Where the cable harness of a robot turns into the shoulder's hollow axle, the frame has an opening that must be closed against dust and splashes, yet open easily for service. Looking at it with the axle's centre as origin, x forward and z up, its flat rim wraps circles of radius 70 at (0, 0) and 42 at (-60, -24.5). The rim is 14 mm wide, with five M5 threads about 90 mm apart, 7 mm inside its outline. A rubber gasket on it squeezes to 1.25 mm. The harness bulges up to 15 mm out of the opening. A motor stands beside it, with its flank at x = 76. There is no load except knocks. Plan for 1,000 a year.

The cover is a shallow dome with a stiff flat edge, sand-cast in A356, faced on the joint side, drilled and painted.

Its outline follows the rim and so stays 6 mm clear of the motor. The flange is 6 mm thick, to press the gasket evenly between screws 90 mm apart. The five holes are 5.5 mm.

Inside the line of screws the dome rises 26 mm above the joint face. With a 4 mm top it leaves 22 mm inside, 7 mm more than the harness needs. The side walls are about 4 mm thick and lean inwards, which lets the pattern out of the sand. The outer edge has a 12 mm radius, so hoses and hands don't catch on it.

The part in FreeCAD (millimetres):

```python
"""Frame cover. The axle's centre is at x = 150, z = 486.5; the joint face lies at y = 32, and the dome rises from it along +y."""

import math
import FreeCAD as App
import Part
from FreeCAD import Vector


def polar(radius, angle, about=(0, 0)):
    return about[0] + radius * math.cos(math.radians(angle)), about[1] + radius * math.sin(math.radians(angle))


def grown(discs, by):
    return [(u, v, r + by) for u, v, r in discs]


SHOULDER_OUT = 150
SHOULDER_UP = 486.5
DRAFT, STOCK = 1.5, 3
SLOPE = math.tan(math.radians(DRAFT))
CLEAR = {3: 3.4, 4: 4.5, 5: 5.5, 6: 6.6, 8: 9, 10: 11, 16: 18.5, 20: 22}
SHOULDER = (SHOULDER_OUT, SHOULDER_UP)
TOWER_RIM = 32
FRAME_LID, LID_HIGH = [(*SHOULDER, 70), (90, 462, 42)], 26


def belt_line(discs, level):
    """Arcs and tangents round the discs."""
    def point(place):
        return Vector(place[0], level, place[1])

    pairs = list(zip(discs, [*discs[1:], discs[0]]))
    normals = [math.degrees(math.atan2(b[1] - a[1], b[0] - a[0]) - math.acos((a[2] - b[2]) / math.dist(a[:2], b[:2]))) for a, b in pairs]
    edges = []
    for k, (a, b) in enumerate(pairs):
        turn = (normals[k] - normals[k - 1]) % 360
        edges.append(Part.Arc(*(point(polar(a[2], normals[k - 1] + turn * f, a)) for f in (0, 0.5, 1))).toShape())
        edges.append(Part.LineSegment(point(polar(a[2], normals[k], a)), point(polar(b[2], normals[k], b))).toShape())
    return Part.Wire(edges)


def spaced(discs, inset, count, first=0):
    """Points at even steps round an outline, inside its edge."""
    line = belt_line(grown(discs, -inset), 0)
    points = []
    for k in range(count):
        along = line.Length * (k + first) / count
        for edge in line.Edges:
            if along <= edge.Length:
                p = edge.valueAt(edge.getParameterByLength(along))
                points.append((round(p.x, 1), round(p.z, 1)))
                break
            along -= edge.Length
    return points


def prism(discs, a, b):
    return Part.Face(belt_line(discs, a)).extrude(Vector(0, b - a, 0))


def rim_at(shape, level):
    return [e for e in shape.Edges if all(abs(v.Y - level) < 1e-3 for v in e.Vertexes)]


def pad(discs, a, b, edge, slope=SLOPE):
    """A drafted boss: full size at a, rounded at b."""
    block = Part.makeLoft([belt_line(discs, a), belt_line(grown(discs, -abs(b - a) * slope), b)], True, True)
    return block.makeFillet(edge, rim_at(block, b))


LID_SCREWS = spaced(FRAME_LID, 7, 5, 0.3)
LID_FLANGE = 6


def frame_cover_skin():
    flange = pad(FRAME_LID, TOWER_RIM - STOCK, TOWER_RIM + LID_FLANGE, 2)
    dome = pad(grown(FRAME_LID, -12), TOWER_RIM, TOWER_RIM + LID_HIGH, 12, 0.2)
    return flange.fuse(dome).removeSplitter()


def frame_cover_room():
    return pad(grown(FRAME_LID, -15.5), TOWER_RIM - STOCK - 1, TOWER_RIM + LID_HIGH - 4, 8, 0.2)


blank = frame_cover_skin().cut(frame_cover_room())

# joint face
piece = blank.cut(prism(grown(FRAME_LID, 10), TOWER_RIM - STOCK - 1, TOWER_RIM))

# screws
for u, v in LID_SCREWS:
    piece = piece.cut(Part.makeCylinder(CLEAR[5] / 2, LID_FLANGE + 2, Vector(u, TOWER_RIM - 1, v), Vector(0, 1, 0)))

result = piece
Part.show(result)
```
